This is the rear half of a toy robot's hip block. It carries 0.7 kg of body on two swinging legs; when it steps, one hip takes it all, about 7 N.

Origin: x from the middle, y forward, z from the floor. The seam with the front half is at y -6.

- Hip axle: 4 mm, along x at y -6, z 157.5.
- Leg leads: two, 1.1 mm each, per side, at y -6, z 150.
- Fixed cross rod: 8.4 mm, along x at y -21, z 155, through both sides.
- Thighs: inner faces at x ±31.5. Each has a 5.4 mm peg at z 172.5 that swings 12 degrees about the axle and must be stopped there.
- Rocker: upright 5.2 mm pivot at x 0, y -6, reaching up to z 186.3, with arms from z 169.5 to 175.5 and a 3 mm foot below them, down to z 167.8, which needs a rest.
- Waist: neck 40 wide, to y -14, entering at z 198 above a 47 wide flange, whose top is at z 195.6.
- Front half: 2.3 x 8 mm tapping screws at x ±28.8, z 185.6 and x 0, z 164, into its 4.2 mm bosses, which enter this half by 1 mm.
- Belt pegs: 2.9 mm at x ±14, z 186.

Make 60,000 a year.

With the seam on the axle's centreline, axle, leads, rocker and waist can all be laid into this open half before the front closes on them. It is an injection-moulded ABS shell with 2 mm walls.

The axle lies in half-round seats in a barrel of 23 mm diameter, which ends just inside the thighs' flat faces. Above it, slots let the thigh pegs travel 15 x sin 12° = 3.1 mm back from the seam; their ends are the stops.

Two ribs with half-round notches carry the rocker's pivot, and a web between them keeps them from buckling. The top wall is 2 mm thick and has a mouth for the waist's neck, so the wider flange is caught below it.

The cross rod's holes run sideways and cannot be drawn with the shell, so a slide on each side forms them. A sleeve thickens the wall round the rod, where the rounded corner would leave it bare. Three wells take the screws. The tube round the middle one reaches up to z 167.6, and the rocker's foot stands on it.

The part in build123d (millimetres):

```python
"""Pelvis rear."""

import math
from bisect import bisect
from functools import cache
from itertools import accumulate
from build123d import *

def polar(r, angle):
    return r * math.cos(math.radians(angle)), r * math.sin(math.radians(angle))


def rect(u0, v0, u1, v1, r=0):
    return [(u0, v0, r), (u1, v0, r), (u1, v1, r), (u0, v1, r)]


def both_sides(points):
    """A symmetric outline from its right half."""
    return [*points, *((-p[0], *p[1:]) for p in reversed(points) if p[0])]


WALL = 2
DRAFT, PIN_DRAFT = 0.75, 0.6  # on ribs, bosses and windows
SKIN_DRAFT = 1.5
SHUT_DRAFT = 3.5  # on windows in a side wall, where the mould's halves shut on each other
FLOOR_R = 1.2
PLAY = 0.15  # a side, between mouldings
SCREW_L = 8
PILOT_D, CLEAR_D, WELL_D = 1.9, 2.5, 4.8
BOSS_D, WELL_BOSS_D = 4.2, 7.2
SPIGOT, SCREW_SEAT = 1.0, 2.6  # a boss enters its mate; the screw head bears this far from the seam
PEG_D = 3.0  # pegs of the trims and covers
LINE_W = 1
LINE_DEEP = 0.5
PEG_CRUSH = 0.16
HIP = (-6, 157.5)
HIP_SWING = 12
CROSS_ROD = (-21, 155)
HIP_PEG = (-6, 172.5)
HIP_PEG_D = 5.4
HIP_AXLE_D, HIP_WIRE = 4, (-6, 150)
PELVIS_SEAM = HIP[0]
PELVIS = [(143.5, -35, 35, -31, 31, 3.5), (171, -36, 36, -31.5, 34, 3.4), (182, -36.3, 36.3, -31, 35, 3.2), (191, -34, 34, -29.5, 33.5, 3),
    (198, -33, 33, -28.5, 32.5, 3)]
PELVIS_ENDS = dict(start=(17, "dome"), end=(2.2, "flat"))
PELVIS_FLAT, BELT_Z, HIP_BARREL_R = 31, (181.5, 191), 11.5
PELVIS_SCREWS = [(28.8, 185.6), (-28.8, 185.6), (0, 164)]
BELT_PEGS = [(14, 186), (-14, 186)]
BUCKLE, BUCKLE_Y = both_sides([(0, 176.5, 3), (9, 186, 6), (9, 195, 3)]), 39
PELVIS_LINE = [(21, 180), (15, 151)]
GEM = both_sides([(0, 181, 1.5), (5.5, 192, 1.5)])
WAIST_X, WAIST_Y = 20, 14
SLOT_BELLY = 0.35  # the hip pegs' slots widen toward the seam, as a shut-off asks
ROD_HOLE_D = 8.6
ROD_SLEEVE_D, ROD_SLEEVE_X = 11.4, 28  # a wall round the rod's hole
ROCKER_RIBS = (176.2, 184.2)
ROCKER_PIVOT_D = 5.2
HIP_SPRING_X, HIP_SPRING_D, HIP_SPRING_L = 14.5, 6, 16
ACROSS = {"x": "yz", "y": "xz", "z": "xy"}


def spot(axes, *values):
    """A point whose coordinates are given in the order of axes, such as "zxy"."""
    return Vector(*(values[axes.index(a)] for a in "xyz"))


def outline(points, place, grow=0.0):
    """A closed wire through corners (u, v) or (u, v, radius), grown all round; place(u, v) gives the point in space."""
    corners = [Vector(p[0], p[1]) for p in points]
    sense = math.copysign(1, sum(a.cross(b).Z for a, b in zip(corners, corners[1:] + corners[:1])))
    marks = []
    for k, (p, c) in enumerate(zip(points, corners)):
        a, b = (c - corners[k - 1]).normalized(), (corners[(k + 1) % len(corners)] - c).normalized()
        c = c + Vector(a.Y + b.Y, -a.X - b.X) * (sense * grow / (1 + a.dot(b)))
        if len(p) > 2 and p[2]:
            r, turn = max(p[2] + math.copysign(1, a.cross(b).Z) * sense * grow, 0.1), math.acos(a.dot(b)) / 2
            marks.append([c - a * (r * math.tan(turn)), c + (b - a).normalized() * (r / math.cos(turn) - r), c + b * (r * math.tan(turn))])
        else:
            marks.append([c])
    marks, edges = [[place(q.X, q.Y) for q in mark] for mark in marks], []
    for mark, after in zip(marks, marks[1:] + marks[:1]):
        if len(mark) == 3:
            edges.append(Edge.make_three_point_arc(*mark))
        if (after[0] - mark[-1]).length > 1e-6:
            edges.append(Edge.make_line(mark[-1], after[0]))
    return Wire(edges)


def prism(points, axis, a, b, draft=0.0, grow=0.0):
    """An outline drawn out along an axis from a to b: true size at a, narrowing by the draft."""
    at = lambda h, more: outline(points, lambda u, v: spot(ACROSS[axis] + axis, u, v, h), grow + more)
    if not draft:
        return Solid.extrude(Face(at(a, 0)), spot(ACROSS[axis] + axis, 0, 0, b - a))
    return Solid.make_loft([at(a, 0), at(b, -abs(b - a) * math.tan(math.radians(draft)))], ruled=True)


def rod(d, axis, a, b, draft=0.0, at=(0, 0)):
    """A round along an axis from a to b: d across at a, narrowing by the draft."""
    axes = ACROSS[axis] + axis
    base = Plane(spot(axes, *at, a), x_dir=spot(axes, 0.6, 0.8, 0), z_dir=spot(axes, 0, 0, b - a))
    if not draft:
        return Solid.make_cylinder(d / 2, abs(b - a), base)
    return Solid.make_cone(d / 2, d / 2 - abs(b - a) * math.tan(math.radians(draft)), abs(b - a), base)


def turned(profile, origin=(0, 0, 0), way=(0, 0, 1), seam=(0, 1, 0)):
    """A profile of (radius, height) or (radius, height, corner radius) revolved about way; one that ends off the axis is closed to it."""
    origin, way, out = Vector(origin), Vector(way).normalized(), Vector(seam)
    points = [*([(0, profile[0][1])] if profile[0][0] else []), *profile, *([(0, profile[-1][1])] if profile[-1][0] else [])]
    return Solid.revolve(Face(outline(points, lambda r, h: origin + out * r + way * h)), 360, Axis(origin, way))


def strip(path, width):
    """The outline of a band along a path of straight pieces."""
    points, sides = [Vector(*p) for p in path], ([], [])
    for k, p in enumerate(points):
        a = (p - points[k - 1] if k else points[1] - p).normalized()
        b = (points[k + 1] - p).normalized() if k + 1 < len(points) else a
        out = Vector(a.Y + b.Y, -a.X - b.X) * (width / 2 / (1 + a.dot(b)))
        sides[0].append(tuple(p + out)[:2])
        sides[1].append(tuple(p - out)[:2])
    return sides[0] + sides[1][::-1]


def pair(*shapes):
    """Right-hand features with their left-hand twins."""
    return [s for shape in shapes for s in (shape, shape.mirror(Plane.YZ))]


def join(*shapes):
    add(list(shapes), clean=False)


def cut(*shapes):
    add(list(shapes), mode=Mode.SUBTRACT, clean=False)


class Half:
    """One side of a flat seam. Heights run from the seam outward, the way in which the moulding is drawn."""

    def __init__(self, axis, at, side):
        self.axis, self.at, self.side = axis, at, side
        self.way = spot(ACROSS[axis] + axis, 0, 0, side)

    def level(self, h):
        return self.at + self.side * h

    def point(self, place, h):
        return spot(ACROSS[self.axis] + self.axis, *place, self.level(h))

    def pad(self, points, h0=-1, h1=60, draft=DRAFT, grow=0.0):
        """An outline that narrows outward."""
        return prism(points, self.axis, self.level(h0), self.level(h1), draft, grow)

    def pocket(self, points, h0=-1, h1=60, draft=DRAFT, grow=0.0):
        """An outline that widens outward: a window from outside, a rib from inside."""
        return self.pad(points, h0, h1, -draft, grow)

    def window(self, points, h, draft=SHUT_DRAFT):
        """A notch in a side wall, true size at its top, that widens toward the seam."""
        return self.pad(points, h, -3, -draft)

    def pin(self, place, d, h0, h1, draft=DRAFT):
        return rod(d, self.axis, self.level(h0), self.level(h1), draft, place)

    def bore(self, place, d, h0, h1=60, draft=DRAFT):
        return self.pin(place, d, h0, h1, -draft)

    def push_peg(self, place, hole_d, h, length=14):
        """A six-sided peg whose corners crush in a round hole at height h; its tip enters freely."""
        corners = [(place[0] + u, place[1] + v) for k in range(6) for u, v in [polar(hole_d / 2 + PEG_CRUSH, 60 * k + 15)]]
        return self.pocket(corners, h - 3, h + length, 3, -3 * math.tan(math.radians(3)))

    def round(self, place, profile):
        return turned(profile, self.point(place, 0), self.way, spot(ACROSS[self.axis] + self.axis, 0.6, 0.8, 0))

    def beyond(self, h=0.0, reach=500):
        """All that lies on the other side of the seam."""
        return self.pad(rect(-reach, -reach, reach, reach), -reach, h, 0)


def wells(half, places, depth=60):
    """From outside: the wells in which the screw heads sit."""
    cut(*(half.bore(p, WELL_D, SCREW_SEAT, depth) for p in places))


def well_bosses(half, places, d=WELL_BOSS_D, depth=60, ease=0.0):
    """In a hollow: the tubes round the wells, each with a socket for its mate's spigot and a clearance hole. ease: more room a side in both."""
    cut(*(half.bore(p, d, 0, depth) for p in places))
    socket = [(BOSS_D / 2 + 0.4, -0.5), (BOSS_D / 2 + 0.4, -0.05), (BOSS_D / 2 + 0.08, 0.3), (BOSS_D / 2 + 0.07, SPIGOT), (CLEAR_D / 2, SPIGOT),
        (CLEAR_D / 2 - 0.03, SCREW_SEAT + 0.5)]
    join(*(half.round(p, [(r + ease, h) for r, h in socket]) for p in places))


def screw_bosses(half, places, h=-SPIGOT, depth=60, pilot=SCREW_L):
    """In a hollow: the bosses that screws cut into."""
    cut(*(half.bore(p, BOSS_D, h, depth, PIN_DRAFT) for p in places))
    join(*(half.pin(p, PILOT_D, h - 0.5, h + pilot, PIN_DRAFT) for p in places))


def moulding(half, form, hollow):
    """A shell: its outer form less its hollow. The hollow takes in all beyond the seam but the spigots that cross it."""
    with BuildPart() as shell:
        join(form)
        join(half.beyond(-0.1, 450))
        cut(hollow)
    return shell.part


def overlap(a, b):
    return Compound(a.intersect(b).solids())


def arch(s, lo, hi, base, high, power, slope, tilt, axes):
    """Half a section, from its base out to the given height, leaning in by the draft."""
    middle, half = (lo + hi) / 2, (hi - lo) / 2
    lean = min(slope * abs(high), 0.6 * half)
    turns = [k * math.pi / 200 for k in range(201)]
    rise = [math.sin(t) ** (2 / power) if 0 < k < 200 else 0 for k, t in enumerate(turns)]
    fine = [spot(axes, s + tilt * abs(high) * r, middle + (half - lean * r) * math.copysign(abs(math.cos(t)) ** (2 / power), math.cos(t)),
        base + high * r) for t, r in zip(turns, rise)]
    run = [0, *accumulate((b - a).length for a, b in zip(fine, fine[1:]))]
    marks = [(bisect(run, d := run[-1] * k / 12) - 1, d) for k in range(1, 12)]
    points = [fine[0], *(fine[i] + (fine[i + 1] - fine[i]) * ((d - run[i]) / (run[i + 1] - run[i])) for i, d in marks), fine[-1]]
    ways = [spot(axes, way * tilt * abs(high), -lean, way * high).normalized() * (run[-1] / 12) for way in (1, -1)]
    return Edge.make_spline(points, ways, parameters=list(range(13)), scale=False)


def closed_end(row, depth, how, seam):
    """Rows that close an end over a depth: as a "dome", a pointed "peak", a "ridge" along the seam, a "barrel" square to it, or "flat" with a rounded edge."""
    s, lo, hi, under, over, n = row
    middle, rows = (lo + hi) / 2, []
    for f in (0.15, 0.3, 0.45, 0.6, 0.75, 0.87, 0.95, 0.99, 1):
        drop = 1 - math.sqrt(1 - f * f)
        wide, high = {"dome": (f, f), "peak": (drop**0.5, drop**0.5), "ridge": (f, drop**0.5), "barrel": (f, 1 - (1 - f) ** 2 * 0.6),
            "flat": (1, 1)}[how]
        edge = abs(depth) * (1 - f) * (how == "flat")
        rows.append((s + depth * drop, middle + (lo - middle) * wide + edge, middle + (hi - middle) * wide - edge,
            seam + (under - seam) * high + edge, seam + (over - seam) * high - edge, n))
    return rows


def even(rows, count):
    """Rows at even steps, on curves that pass through the given ones and never overshoot them."""
    steps = [math.hypot(b[0] - a[0], max(abs(v - u) for u, v in zip(a[1:5], b[1:5]))) for a, b in zip(rows, rows[1:])]
    rates = [[(v - u) / h for u, v in zip(a, b)] for a, b, h in zip(rows, rows[1:], steps)]
    slopes = [rates[0], *([2 * p * q / (p + q) if p * q > 0 else 0 for p, q in zip(a, b)] for a, b in zip(rates, rates[1:])), rates[-1]]
    out = []
    for i in range(count):
        s, k = i * sum(steps) / (count - 1), 0
        while k < len(steps) - 1 and s > steps[k]:
            s, k = s - steps[k], k + 1
        t, h = s / steps[k], steps[k]
        out.append([(1 + 2 * t) * (1 - t) ** 2 * a + t * (1 - t) ** 2 * h * p + t * t * (3 - 2 * t) * b + t * t * (t - 1) * h * q
            for a, b, p, q in zip(rows[k], rows[k + 1], slopes[k], slopes[k + 1])])
    return out


def skin(rows, half, wall=0.0, start=None, end=None, along="z", whole=False, count=18):
    """A smooth solid through rows on one side of a seam (or whole), a wall inside them. start, end: (depth, how) closes that end."""
    axes = along + ACROSS[half.axis].replace(along, "") + half.axis
    rows = [(*r[:5], r[5][half.side > 0] if isinstance(r[5], tuple) else r[5]) for r in rows]
    near = lambda rows, k: (rows[max(k - 1, 0)], rows[min(k + 1, len(rows) - 1)])
    slope = lambda a, b, i: (b[i] - a[i]) / (b[0] - a[0])
    rows = [(r[0], *(r[i] + wall * math.hypot(1, slope(*near(rows, k), i)) * (1 if i % 2 else -1) for i in range(1, 5)), r[5])
        for k, r in enumerate(rows)]
    for way, how in ((1, start), (-1, end)):
        first, *rest = rows[::way]
        if how:
            depth = max(how[0] - wall, 1)
            rows = (closed_end((first[0] + way * wall, *first[1:]), way * depth, how[1], half.at) + rest)[::way]
        else:
            rows = [(first[0] - way * wall / 4, *first[1:]), *rest][::way]
    rows, wires = even(rows, count), []
    for k, (s, lo, hi, under, over, n) in enumerate(rows):
        lean = math.tan(math.radians(SKIN_DRAFT)) * min(math.hypot(1, max(abs(slope(*near(rows, k), i)) for i in (1, 2))), 4)
        if whole:
            wires.append(Wire([arch(s, lo, hi, half.at, top - half.at, n, lean, 0, axes) for top in (over, under)]))
        else:
            base, tilt = half.level(-0.5 - 0.04 * wall), math.tan(math.radians(DRAFT)) * (1 - 2 * k / (count - 1))
            edge = arch(s, lo, hi, base, (over if half.side > 0 else under) - base, n, lean, tilt, axes)
            wires.append(Wire([edge, Edge.make_line(edge @ 1, edge @ 0)]))
    return Solid.make_loft(wires)


@cache
def pelvis_skin(side, wall=0.0):
    return skin(PELVIS, Half("y", PELVIS_SEAM, side), wall, count=24, **PELVIS_ENDS)


def hip_barrel(wall):
    r, x = HIP_BARREL_R - wall, PELVIS_FLAT - wall - 0.15
    return turned([(0, -x), (r, 0.3 - x, 1.5), (r, x - 0.3, 1.5), (0, x)], (0, *HIP), (1, 0, 0), (0, 0.6, -0.8))


def cross_rod_hole(side):
    """The hole for the cross rod in a side wall; a slide forms it."""
    return rod(ROD_HOLE_D - 0.05, "x", side * 13, side * (PELVIS_FLAT + 1), -PIN_DRAFT, CROSS_ROD)


def pelvis_parts(side):
    half, top = Half("y", PELVIS_SEAM, side), PELVIS[-1][0]
    flats = lambda wall, h: pair(half.pocket(rect(PELVIS_FLAT - wall, 130, 60, BELT_Z[0] - 0.2 + wall), h))
    with BuildPart() as form:
        join(pelvis_skin(side))
        cut(*flats(0, -1))
        join(hip_barrel(0))
        cut(*(half.bore(p, PEG_D, 20) for p in BELT_PEGS))
        if side > 0:
            join(half.pad(BUCKLE, 20, BUCKLE_Y - PELVIS_SEAM + 2.5, 2, 0.7))
            cut(half.pocket(GEM, BUCKLE_Y - PELVIS_SEAM + 2, grow=0.1))
            cut(*pair(half.pocket(strip(PELVIS_LINE, LINE_W), 15).cut(pelvis_skin(side, LINE_DEEP))))
        else:
            r, (y, z) = ROD_SLEEVE_D / 2, CROSS_ROD
            sleeve = [(PELVIS_SEAM + 1, z - r - 0.3), (PELVIS_SEAM + 1, z + r + 0.3), (y - r, z + r, r - 0.2), (y - r, z - r, r - 0.2)]
            join(overlap(prism(sleeve, "x", -40, 40), half.pad(rect(-ROD_SLEEVE_X, 140, ROD_SLEEVE_X, 170), -0.4, 30)))
            wells(half, PELVIS_SCREWS)
    with BuildPart() as hollow:
        join(pelvis_skin(side, WALL))
        fillet(hollow.faces().sort_by(Axis.Z)[-1].edges().sort_by(SortBy.LENGTH)[-1], FLOOR_R)
        cut(*flats(WALL, -3))
        join(hip_barrel(WALL))
        if side > 0:
            join(half.pad(BUCKLE, 18, BUCKLE_Y - PELVIS_SEAM + 0.2, 2, -1))
        join(half.beyond())
        cut(*(half.pocket(rect(-5, z, 5, z + 1.4), 0.05, 60, PIN_DRAFT) for z in ROCKER_RIBS))  # the rocker's bearings
        cut(half.pocket(rect(-0.6, ROCKER_RIBS[0] + 0.7, 0.6, ROCKER_RIBS[1] + 0.7), 3.6, 60, PIN_DRAFT))  # a web against their buckling
        join(turned([(ROCKER_PIVOT_D / 2 + PLAY, 175), (ROCKER_PIVOT_D / 2 + PLAY, 187)], (0, PELVIS_SEAM, 0), seam=(0, -side, 0)))
        join(half.window(rect(-WAIST_X - PLAY, top - 3, WAIST_X + PLAY, top + 2), WAIST_Y - side * PELVIS_SEAM + PLAY))  # mouth for the waist
        join(rod(HIP_AXLE_D + 0.1, "x", -40, 40, 0, HIP), rod(4, "x", -40, 40, 0, HIP_WIRE))
        swing = (HIP_PEG[1] - HIP[1]) * math.sin(math.radians(HIP_SWING))
        slot = rect(HIP[0] - swing - HIP_PEG_D / 2, HIP_PEG[1] - HIP_PEG_D / 2 - 0.7, HIP[0] + swing + HIP_PEG_D / 2,
            HIP_PEG[1] + HIP_PEG_D / 2 + 0.4, HIP_PEG_D / 2 - 0.1)
        slot = [slot[0], (HIP[0], slot[0][1] - SLOT_BELLY), *slot[1:3], (HIP[0], slot[2][1] + SLOT_BELLY), slot[3]]
        join(prism(slot, "x", 27, 40), prism(slot, "x", -27, -40))  # the slots' ends stop the thighs
        if side > 0:
            screw_bosses(half, PELVIS_SCREWS)
            for x in (HIP_SPRING_X, -HIP_SPRING_X):
                seat = HIP_SPRING_L + 2
                cut(half.bore((x, HIP_PEG[1]), HIP_SPRING_D + 2.6, seat - 4))  # spring's cup
                join(half.round((x, HIP_PEG[1]), [(HIP_SPRING_D / 2 + 0.25, seat - 5), (HIP_SPRING_D / 2 + 0.15, seat), (2.2, seat), (2, 35)]))
        else:
            well_bosses(half, PELVIS_SCREWS)
    return half, form.part, hollow.part


@cache
def make_pelvis_rear():
    with BuildPart() as shell:
        join(moulding(*pelvis_parts(-1)))
        cut(cross_rod_hole(1), cross_rod_hole(-1))
    return shell.part


result = make_pelvis_rear()
```
